A transformer's core is earthed at one point only, so that its insulation can be tested. This part keeps a steel tie plate, which belongs to the earthed frame, off the core.

- Core face: flat, 105 mm wide, 106 mm from the limb's axis.
- Tie plate: 80 × 1,020 × 6 mm, centred on that face.
- Spacers on the core face leave 1,032 mm of length, centred on the plate.
- A pin near each end of the plate presses it inward with up to 10 kN. The pin's shoulder is 44 mm across, round a 29.5 mm hole in the plate. Its tip stops 0.5 mm short of the plate's inner face.
- A 1 mm band goes over the plate. All of it must pass inside a coil former with a flat 121.5 mm from the limb's axis, turned 25° from the plate.
- Four per transformer, 1,200 a year.

This is a flat insulator under pressure, so I saw it from 1 mm G10 sheet. Even if a pin's whole 10 kN stayed under its shoulder, the pressure would be 10,000 / 837 mm² = 12 MPa, which glass-epoxy laminate bears easily.

The strip measures 90 × 1,026 mm. It shows 5 mm beyond each long edge of the tie plate and 3 mm beyond each end, so a burr or a slightly shifted plate doesn't touch the core. It still lies within the 105 mm face and leaves 3 mm to the spacer at each end.

Thickness is limited by the coil former. With 1 mm, the banded corner of the plate clears the former's flat by 1.2 mm; a 2 mm strip would leave only 0.3 mm. The strip has no holes, since the pins end inside the plate, and so the insulation is unbroken.

CAD program (CadQuery, mm):

```python
"""Tie strip."""

import cadquery as cq

LOWER_YOKE_Z, UPPER_YOKE_Z = 200, 1220
TIE_END = 33
TIE_STRIP_W = 90
TIE_STRIP_T = 1
TIE_STRIP_OVER = 3
TIE_PINS_Z = (LOWER_YOKE_Z + TIE_END, UPPER_YOKE_Z - TIE_END)
TIE_SPAN = TIE_PINS_Z[1] - TIE_PINS_Z[0]


def make_tie_strip():
    return cq.Workplane("XY").box(
        TIE_STRIP_W,
        TIE_SPAN + 2 * (TIE_END + TIE_STRIP_OVER),
        TIE_STRIP_T,
        centered=(True, True, False),
    )


result = make_tie_strip()
```
